Inside each robot motor, something must hold the front rotor bearing in line with the stator. That is this part; 360 are needed a year.

Let z = 0 be the rear face of the reducer, and measure along the motor axis.

- The aluminium housing has a 68 mm bore that starts at a step at z 0.5 and is open to the rear.
- The bearing is 10 × 22 × 6 mm and sits from z 3.5 to 9.5. Its inner ring is 13.8 mm across.
- A wave washer, 21.6 outside and 17.8 inside, works at 1.2 mm height in front of the outer ring. It pushes that ring rearward with 30 N, so the ring must be free to slide.
- The stator windings start at z 12.5.
- An 8 mm shaft passes through at up to 3,000 rpm.

Radial load is little more than the rotor's weight. The part stays in for the motor's life.

A plain disc does this, turned from 6061-T6 so that it grows with the aluminium housing when the motor warms. Rim and bearing seat are cut in one chucking, which keeps the bearing true to the housing bore. The disc is then parted off and faced.

It is 10 mm thick, from the step at z 0.5 to z 10.5. That covers the bearing's full width and stays 2 mm clear of the windings. The rim is 68.08 mm, a press fit in the 68 mm bore, so no screws are needed in a place that nobody can reach later. Both rims have a 0.5 mm chamfer as a lead-in.

The outer ring has to slide under the washer. I bore the seat to 22.02 mm, because pressing the disc in closes it by an estimated 0.01 mm.

A lip 1.8 mm thick backs the wave washer. Its 17 mm bore is smaller than the washer's 17.8 mm inside, and clears the turning inner ring.

The model, in CadQuery:

```python
"""Front shield. Its front face, on the housing's step, is z = 0 here: add 0.5 for z from the reducer's rear face."""

import cadquery as cq

LEAD = 0.5
FRONT_SHIELD_T = 10
FRONT_SHIELD_D = 68
FRONT_LIP, FRONT_LIP_BORE = 1.8, 17
BEARING_D = 22
SHIELD_PRESS = 0.08
BEARING_SLIP = 0.01
FRONT_SEAT = BEARING_D + 2 * BEARING_SLIP  # it closes by half its play when the shield is pressed in

shield = (
    cq.Workplane("XY")
    .circle((FRONT_SHIELD_D + SHIELD_PRESS) / 2)
    .extrude(FRONT_SHIELD_T)
    .edges("%CIRCLE")
    .chamfer(LEAD)
    .faces(">Z")
    .workplane()
    .cboreHole(FRONT_LIP_BORE, FRONT_SEAT, FRONT_SHIELD_T - FRONT_LIP)
    .faces(">Z")
    .edges(cq.selectors.RadiusNthSelector(0))
    .chamfer(LEAD)
)

result = shield
```
